A shelf in the tow tractor's cabinet carries its electrics and cools the controller (about 80 W). 120 a year.

Millimetres from the shelf's centre, x left, y rearward:
- ledges with M6 threads at (±258, ±85);
- controller (45, 28), four M6 on 162 × 122;
- circuit board (−190, −37), four M3 on 70 × 120;
- contactor (−100, −17), two M5, 66 apart along y;
- fuses (−150, 90) and (−150, 51), two M5 each, 96 apart along x;
- horn (195, −57), two M5, 76 apart along y.

The side panels, 5 kg each, hang on it by steel hooks: x ±246 to ±254, y ±50, 5 thick, reaching 7 below its top. They must not touch the ledges, and move 5 outward and 5 rearward to unhook.

Room: x ±278, y −122 to 125.

Cooling picks the material: aluminium spreads the controller's heat over the whole shelf. At 540 by 225 mm both faces make 0.24 m². With 8 W/m²K, 80 W warm it by about 40 K, an estimate to be tested. 5052-H32 needs no paint inside the cabinet.

The hooks reach 7 mm down, so the plate is 8 mm thick and keeps them off the ledges. That also gives the M6 screws 8 mm of thread in the plate itself, with no nuts to reach from below.

Four slots of 18 by 16 mm, centred at x ±252, let the hooks drop in, and move 5 mm outward and rearward; 9 mm of metal is left to the edge. Four 6.6 mm holes meet the ledges. The units get four M6, four M3 and eight M5 threads, drilled and tapped in a jig after the outline is laser cut.

The part in CadQuery (millimetres):

```python
"""Electrics plate."""

from math import cos, radians, sin
import cadquery as cq

SIDES = (1, -1)  # left, right
CLEAR = {3: 3.4, 4: 4.5, 5: 5.5, 6: 6.6, 8: 9, 10: 11, 12: 13.5}
SKIN = 2
CAB_X = 280
HOOK = (32, 20)
HOOK_SPAN = 100
HOOK_SLOT = (18, 16)
TOWER_X = CAB_X - SKIN
EPLATE, EPLATE_Y, EPLATE_SCREWS = (540, 225, 8), 317, (258, 170)
CONTROLLER_AT = (45, 345)
CONTROLLER_SCREWS = (162, 122)
CONTACTOR_AT, CONTACTOR_SCREWS = (-100, 300), 66
FUSE_AT, CHARGE_FUSE_AT, FUSE_SCREWS = (-150, 407), (-150, 368), 96
HORN_AT, HORN_SCREWS = (195, 260), 76
BOARD_AT = (-190, 280)
BOARD_SCREWS = (70, 120)


def polar(r, angle, centre=(0, 0)):
    return centre[0] + r * cos(radians(angle)), centre[1] + r * sin(radians(angle))


def corners(width, length, centre=(0, 0)):
    return [(centre[0] + i * width / 2, centre[1] + j * length / 2) for i in SIDES for j in SIDES]


def pair(span, centre=(0, 0), angle=0):
    return [polar(s * span / 2, angle, centre) for s in SIDES]


EPLATE_TAPS = {6: corners(*CONTROLLER_SCREWS, CONTROLLER_AT), 3: corners(*BOARD_SCREWS, BOARD_AT)}
EPLATE_TAPS[5] = [*pair(CONTACTOR_SCREWS, CONTACTOR_AT, 90), *pair(FUSE_SCREWS, FUSE_AT), *pair(FUSE_SCREWS, CHARGE_FUSE_AT), *pair(HORN_SCREWS, HORN_AT, 90)]
EPLATE_HOLES = corners(2 * EPLATE_SCREWS[0], EPLATE_SCREWS[1], (0, EPLATE_Y))

# for the side panels' hooks
slots = (
    cq.Workplane("XY")
    .pushPoints(corners(2 * (TOWER_X - HOOK[0] - 3) + HOOK_SLOT[0], HOOK_SPAN))
    .rect(*HOOK_SLOT)
    .extrude(EPLATE[2])
    .edges("|Z")
    .fillet(2)
)

part = (
    cq.Workplane("XY")
    .box(*EPLATE, centered=(True, True, False))
    .edges("|Z")
    .fillet(6)
    .cut(slots)
)
for d, places in (*EPLATE_TAPS.items(), (CLEAR[6], EPLATE_HOLES)):
    part = (
        part.faces(">Z")
        .workplane(origin=(0, 0, 0))
        .pushPoints([(x, y - EPLATE_Y) for x, y in places])
        .hole(d)
    )

result = part
```
